This shaft joins a servo motor to a mitre gear in an oil-filled angle drive. It turns at up to 3,000 rpm and carries 62 Nm at peak, reversing often.

Measure z along the shaft from the point where the two gears' axes cross:
- The mitre gear has a bore of 40 mm from z = 32 to 64, with a keyway 12 mm wide.
- A 6308 ball bearing (40 × 90 × 23) follows from 64 to 87. The gear's back rests on its inner ring.
- A fixed spacer of 80 mm bore surrounds the shaft from 89 to 261.
- The motor's flange is at 265. Its 38 mm shaft, which measures 37.96, reaches to 185 and has a key 10 mm wide between 188 and 251. A collar on it ends at 259.

The motor must slide in and out without opening the gear end. One per robot, 150 robots a year.

Torque hardly loads it: 62 Nm on 40 mm is 5 MPa. The neighbours and the fits set the sizes. I turn it from quenched and tempered 42CrMo4 bar, which keeps keyways and seat from wearing under reversals.

From z = 40 to 87 it is 40.02 mm, ground, for a press fit in gear and bearing. A 20 mm keyway, 5 deep, drives the gear. At 87 the shaft steps up to 50 mm, and that shoulder sets the place of the bearing's inner ring.

From 160 to 257 it is 60 mm, 10 mm clear of the spacer all round, and holds a 38 mm socket. The socket is 82 mm deep, so the motor's tip keeps 10 mm from its floor. The shaft ends 2 mm clear of the motor's collar: if it ran on to 259, with no gap, it could push on the motor, or hold its flange off its seat. Its slotted keyway leaves 7.7 mm of wall. If that ended blind at 181, the slotting tool couldn't run out, so the socket has a groove 47 mm across from 175 to 181, which leaves 6.5 mm of wall. The motor's shaft also steadies this end, so a single bearing is enough.

The model, in FreeCAD:

```python
"""Input shaft."""

import FreeCAD as App
import Part
from FreeCAD import Vector

TIGHT = 0.02
KEYS = {38: (10, 8, 5), 40: (12, 8, 5)}  # DIN 6885 by shaft: width, height, depth in the shaft
KEY_ROOM = 0.3  # over a key, in its hub


def turned(profile):
    """The solid that the profile (radius, z) sweeps about the z axis."""
    points = [Vector(r, 0, z) for r, z in profile]
    face = Part.Face(Part.makePolygon(points + points[:1]))
    return face.revolve(Vector(0, 0, 0), Vector(0, 0, 1), 360)


def eased(profile, size=0.5):
    """A turned profile with a lead-in chamfer on each outside corner."""
    way = sum(a[0] * b[1] - b[0] * a[1] for a, b in zip(profile, [*profile[1:], profile[0]]))
    points = []
    for before, p, after in zip([profile[-1], *profile], profile, [*profile[1:], profile[0]]):
        tip = Vector(p[0], p[1], 0)
        a = (Vector(before[0], before[1], 0) - tip).normalize()
        b = (Vector(after[0], after[1], 0) - tip).normalize()
        if p[0] and abs(a.dot(b)) < 0.1 and b.cross(a).z * way > 0:
            points += [(q.x, q.y) for q in (tip + a * size, tip + b * size)]
        else:
            points.append(p)
    return points


def stepped(*steps, start=0):
    """One side of a turned profile from its steps (diameter, z where it ends)."""
    points = []
    for d, z in steps:
        points += [(d / 2, start), (d / 2, z)]
        start = z
    return points


def lathed(outside, inside, size=0.5):
    """The closed, chamfered profile of a turned piece; both sides are given with z rising."""
    return eased(outside + inside[::-1], size)


def hub_keyway(bore, z0, z1):
    width, height, sunk = KEYS[bore]
    return Part.makeBox(bore / 2 + height - sunk + KEY_ROOM, width, z1 - z0, Vector(0, -width / 2, z0))


def key_shape(shaft, length, z):
    """A key as it lies in a shaft along z, on its +x side."""
    width, height, sunk = KEYS[shaft]
    x, r = shaft / 2 - sunk, width / 2
    low, high = z - length / 2, z + length / 2
    edges = [
        Part.LineSegment(Vector(x, r, low + r), Vector(x, r, high - r)).toShape(),
        Part.Arc(Vector(x, r, high - r), Vector(x, 0, high), Vector(x, -r, high - r)).toShape(),
        Part.LineSegment(Vector(x, -r, high - r), Vector(x, -r, low + r)).toShape(),
        Part.Arc(Vector(x, -r, low + r), Vector(x, 0, low), Vector(x, r, low + r)).toShape(),
    ]
    return Part.Face(Part.Wire(edges)).extrude(Vector(height, 0, 0))


PINION_BEARING_WIDTH = 23  # ball bearing 6308-2RS C3
MOTOR_SHAFT, MOTOR_REACH, MOTOR_COLLAR = 38, 80, 6
MITRE_BORE, MITRE_LENGTH = 40, 64  # length: from the apex to the back of the hub
MITRE_SEAT = 24
MITRE_KEY = 20
SPACER_START = MITRE_LENGTH + PINION_BEARING_WIDTH
ANGLE_NECK = 265
INPUT_START = MITRE_LENGTH - MITRE_SEAT
INPUT_END = ANGLE_NECK - MOTOR_COLLAR - 2  # z counts from the mitre pair's apex; the shaft stays 2 clear of the motor's collar
INPUT_SOCKET = ANGLE_NECK - MOTOR_REACH - 10
INPUT_GROOVE = (47, INPUT_SOCKET + 6)  # the tool that slots the socket's keyway runs out here: diameter, z where it ends
INPUT_PROFILE = lathed(
    stepped((MITRE_BORE + TIGHT, SPACER_START), (50, INPUT_SOCKET - 15), (60, INPUT_END), start=INPUT_START),
    [(0, INPUT_START), (0, INPUT_SOCKET), *stepped(INPUT_GROOVE, (MOTOR_SHAFT, INPUT_END), start=INPUT_SOCKET)],
)


def make_input_shaft():
    shaft = turned(INPUT_PROFILE)
    mitre_key_z = MITRE_LENGTH - MITRE_KEY / 2 - 0.5
    shaft = shaft.cut(key_shape(MITRE_BORE, MITRE_KEY, mitre_key_z))
    return shaft.cut(hub_keyway(MOTOR_SHAFT, INPUT_SOCKET + 3, INPUT_END))


result = make_input_shaft()
Part.show(result)
```
